The lower end of a disposable water cartridge is still open, and this part closes it for good.

Measure from the end face of the polypropylene shell, z = 0, upward. The shell is 65 mm outside. Inside its mouth is a conical face, radius 30.43 at z = 1.2 and 29.17 at z = 4.8. The mouth ends at a shoulder at z = 6. The filter element ends in a tube of 17 mm outside diameter, whose end must be centred and supported at z = -13.2.

Cold water at 6.9 bar presses on the closure for months at a time, and a hand may pull sideways on it with 100 N. The cartridge should stand upright on a worktop while the owner unpacks the next one. Two cartridges per unit make 100,000 a year.

A flat floor decides against itself: 4.4 mm thick and clamped at 28 mm radius, it would see 0.75 × 0.69 × 28² / 4.4² = 21 MPa, too much for polypropylene under lasting load. I dish it outward to a 90 mm radius. The membrane stress is then 0.69 × 90 / (2 × 4.4) = 7.1 MPa. That is not the peak: the dish is only 28² / (2 × 90) = 4.4 mm deep, no more than the floor is thick, so the floor still bends much as a plate does. Twelve ribs, 3 mm thick, sweep from the middle up the wall and stiffen the corner, where floor and wall would bend. I have no figure for the bending that they leave, so the floor needs a stress analysis with its ribs, for lasting load, before the mould is cut.

The foot is spin welded. Its tongue is a 6 mm high cone, 0.15 a side larger than the shell's, which melts in. Twelve ribs under the floor give the welding machine its drive.

In the middle a socket of 17.4 mm, with a lead-in, centres the element's tube. The dome stays 0.4 mm above a ring at the edge, on which the cartridge stands. Three grooves 0.4 deep run round the outside. Two jaws form them in the injection mould.

The model, in FreeCAD:

```python
"""Carbon foot. The shell's end face, z = 0 in the brief, lies at z = seam = -200.5 here; up is the same."""

import math

import FreeCAD as App
import Part
from FreeCAD import Vector

DRAFT = 0.6
PLAY = 0.2
RIB_ROOT = 2
LEAD_IN_L = 1.5
CORE_R = 8.5
foot_r, base_r, seam, rings, base, dome_r = 32.5, 27.5, -200.5, (-204, -208.5, -212), -219, 90
SEAM_EDGE = 0.6
RING_GROOVE = 0.4
FOOT_TUCK = 1.2
BASE_EDGE = 0.8
FOOT_WALL, LAP, TONGUE, WELD = 4.5, 1.5, 0.9, 6  # the foot's tongue is a cone, WELD high, from LAP inside the seam to a tip TONGUE wide
DOME_T, DOME_LIFT, KNUCKLE_R, STAND, SOCKET_H = 4.4, 0.4, 5, 1.6, 6
FOOT_RIBS, FOOT_RIB, RIB_SWEEP, DRIVE_R = 12, 3, 16, 16

AXIS = Vector(0, 0, 1)


def revolved(wire):
    """A solid of revolution about Z from a closed wire in the XZ plane."""
    return Part.Face(wire).revolve(Vector(), AXIS, 360)


def turned(*points):
    """A solid of revolution about Z through (radius, height) points."""
    outline = [Vector(x, 0, z) for x, z in points]
    return revolved(Part.makePolygon(outline + outline[:1]))


def arc(start, end, middle):
    """The shorter arc from start to end about a middle point."""
    halfway = ((start - middle) + (end - middle)).normalize()
    return Part.Arc(start, middle + halfway * (start - middle).Length, end).toShape()


def drafted_rib(start, end, width, z, height, draft):
    """A rib along X that stands on z and narrows upwards by the draft angle."""
    d = height * math.tan(math.radians(draft))
    rib = Part.makeWedge(
        start, 0, -width / 2, -width / 2 + d, start + d,
        end, height, width / 2, width / 2 - d, end - d,
    )
    return rib.rotated(Vector(), Vector(1, 0, 0), 90).translated(Vector(0, 0, z))


def around(rib, first=0):
    """FOOT_RIBS copies of a rib about Z, from the first angle on."""
    return [rib.rotated(Vector(), AXIS, first + i * 360 / FOOT_RIBS) for i in range(FOOT_RIBS)]


def tongue_r(height):
    """The radius of a foot's tongue at that height above the seam."""
    return foot_r - LAP - (FOOT_WALL - TONGUE - LAP) * height / WELD


r, (upper, middle, lower), bore, top = foot_r, rings, foot_r - FOOT_WALL, seam + WELD
stand, floor = base_r - STAND, base + DOME_LIFT + DOME_T + 0.5
centre = Vector(0, 0, base + DOME_LIFT + DOME_T + dome_r)


def foot_ribs():
    """Ribs that sweep from a foot's socket up its wall, and take the bending out of the corner."""
    wall = bore + 0.6
    bowl_z = floor + SOCKET_H - 0.5
    sweep_start = Vector(wall - RIB_SWEEP, 0, bowl_z)
    sweep_end = Vector(wall, 0, bowl_z + RIB_SWEEP)
    sides = Part.makePolygon([
        sweep_end, Vector(wall, 0, bowl_z + 2 * RIB_SWEEP), Vector(0, 0, bowl_z + 2 * RIB_SWEEP),
        Vector(0, 0, bowl_z), sweep_start,
    ])
    sweep = arc(sweep_start, sweep_end, Vector(wall - RIB_SWEEP, 0, bowl_z + RIB_SWEEP))
    # half a turn keeps the bowl's seam line off the rib
    bowl = revolved(Part.Wire([sweep] + sides.Edges)).rotated(Vector(), AXIS, 180)
    rib = drafted_rib(CORE_R + 1.5, wall, FOOT_RIB, floor - 0.5, top - floor, DRAFT)
    return around(rib.cut(bowl))


cup = turned(
    (0, base), (base_r, base), (r - FOOT_TUCK, lower), (r, middle), (r, seam - SEAM_EDGE), (r - SEAM_EDGE, seam),
    (tongue_r(0), seam), (tongue_r(WELD), top), (0, top),
)
groove = 1 + RING_GROOVE
for x, z in [(r + 1, upper), (r + 1, middle), (r + 1 - FOOT_TUCK, lower)]:
    cup = cup.cut(turned((x - groove, z), (x, z - groove), (x + groove, z), (x, z + groove)))
base_edges = [
    e for e in cup.Edges
    if not e.Degenerated and isinstance(e.Curve, Part.Circle) and abs(e.Curve.Radius - base_r) < 0.001
]
cup = cup.makeFillet(BASE_EDGE, base_edges)

# the hollow under the domed floor
hollow = turned((0, base - 1), (stand + 0.4 / (top - base), base - 1), (stand - 0.4, top), (0, top))
cup = cup.cut(hollow.cut(Part.makeSphere(dome_r + DOME_T, centre)))

# ribs under the floor, by which the spin welder drives it
drive_ribs = around(
    drafted_rib(DRIVE_R, stand + 0.3, RIB_ROOT, base + 2 * DOME_LIFT, 2 * DOME_T, -DRAFT),
    180 / FOOT_RIBS,
)

# the room's wall leans out a little, and a knuckle rounds it into the floor
wall_foot, wall_top = Vector(bore - 0.2, 0, base), Vector(bore + 0.1, 0, top)
up = (wall_top - wall_foot).normalize()
inward = Vector(-up.z, 0, up.x)
offset_foot = wall_foot + inward * KNUCKLE_R
to_centre = centre - offset_foot
rise = to_centre.dot(up) - math.sqrt((dome_r - KNUCKLE_R) ** 2 - to_centre.dot(inward) ** 2)
knuckle = offset_foot + up * rise
floor_middle = centre - Vector(0, 0, dome_r)
floor_end = centre + (knuckle - centre).normalize() * dome_r
wall_start = knuckle - inward * KNUCKLE_R
room_sides = Part.makePolygon([wall_start, wall_top, Vector(0, 0, top), floor_middle])
room = revolved(Part.Wire(
    [arc(floor_middle, floor_end, centre), arc(floor_end, wall_start, knuckle)] + room_sides.Edges
))

socket = turned(
    (0, floor - 1), (CORE_R + 2.3, floor - 1), (CORE_R + 2.2, floor + SOCKET_H), (CORE_R + 1, floor + SOCKET_H),
    (CORE_R + PLAY, floor + SOCKET_H - LEAD_IN_L), (CORE_R + PLAY - 0.05, floor), (0, floor),
)

result = cup.fuse(drive_ribs).cut(room).fuse([socket] + foot_ribs()).removeSplitter()
Part.show(result)
```
